- 400 a year, two to a robot.
- Joins the two side members of a payload frame and bolts the frame down over an axle.
- Datum: middle of the piece, x across the robot, y along it, z up from the deck it stands on.
- The side members are steel tubes, 25 wide and 50 high; their inner faces stand at x ±137.5 and their undersides are at z 0.
- Four M6 cap screws go down through the deck at x ±100, y ±24. Their heads are 10 across and 6 high, and the key comes from above.
- A cable loom passes over it: stay below z 32.
- Load: a quarter of 60 kg at each end, with 3 g jolts, so 441 N.
- Damp air under a cover.

The frame's sides are steel tube, so a steel tube can be welded between them: S235, sawn to 275 mm, drilled, and powder coated with the finished frame.

A flat section, 75 × 25 × 1.5 mm, suits the screws. The key holes above them are 13 mm, so their edges reach y ±30.5, and a 60 mm tube would be too narrow. The height of 25 mm leaves the loom free.

Each screw's head passes through its 13 mm hole and sits inside on the lower wall, which has a 6.6 mm hole. The screw then clamps one wall and can't crush the tube.

The load's lever from the middle of the side member, at x 150, to the screw is 50 mm: 441 × 0.05 = 22 N m. With the holes taken off, the section modulus is about 1,820 mm³, so the stress is about 12 MPa and the thin wall is ample.

CAD program (FreeCAD, mm):

```python
"""Cross tube. Here z = 0 is at half its height, 12.5 above the deck."""

import FreeCAD as App
import Part
from FreeCAD import Vector

RAIL_X = 150
TUBE_W = 25
TUBE_WALL = 1.5
TUBE_R = 3
CROSS_TUBE_W = 75
CROSS_TUBE_L = 2 * RAIL_X - TUBE_W
FRAME_SCREW = (100, 24)
CLEAR = {3: 3.4, 4: 4.5, 5: 5.5, 6: 6.6, 8: 9}
Z = Vector(0, 0, 1)

FRAME_SCREWS = [(sx * FRAME_SCREW[0], sy * FRAME_SCREW[1]) for sx in (1, -1) for sy in (1, -1)]


def rounded_bar(length, width, height, radius):
    """A centred bar along x with its four long edges rounded."""
    bar = Part.makeBox(length, width, height, Vector(-length / 2, -width / 2, -height / 2))
    long_edges = [e for e in bar.Edges if abs(e.Length - length) < 1e-6]
    return bar.makeFillet(radius, long_edges)


outside = rounded_bar(CROSS_TUBE_L, CROSS_TUBE_W, TUBE_W, TUBE_R)
inside = rounded_bar(CROSS_TUBE_L, CROSS_TUBE_W - 2 * TUBE_WALL, TUBE_W - 2 * TUBE_WALL, TUBE_R - TUBE_WALL)
tube = outside.cut(inside)

# Each hole goes through one wall only, from the hollow outwards
CROSS_TUBE_HOLES = [
    *(Part.makeCylinder(13 / 2, TUBE_W, Vector(*p, 0), Z) for p in FRAME_SCREWS),
    *(Part.makeCylinder(CLEAR[6] / 2, TUBE_W, Vector(*p, 0), -Z) for p in FRAME_SCREWS),
]
tube = tube.cut(CROSS_TUBE_HOLES)

result = tube
Part.show(result)
```
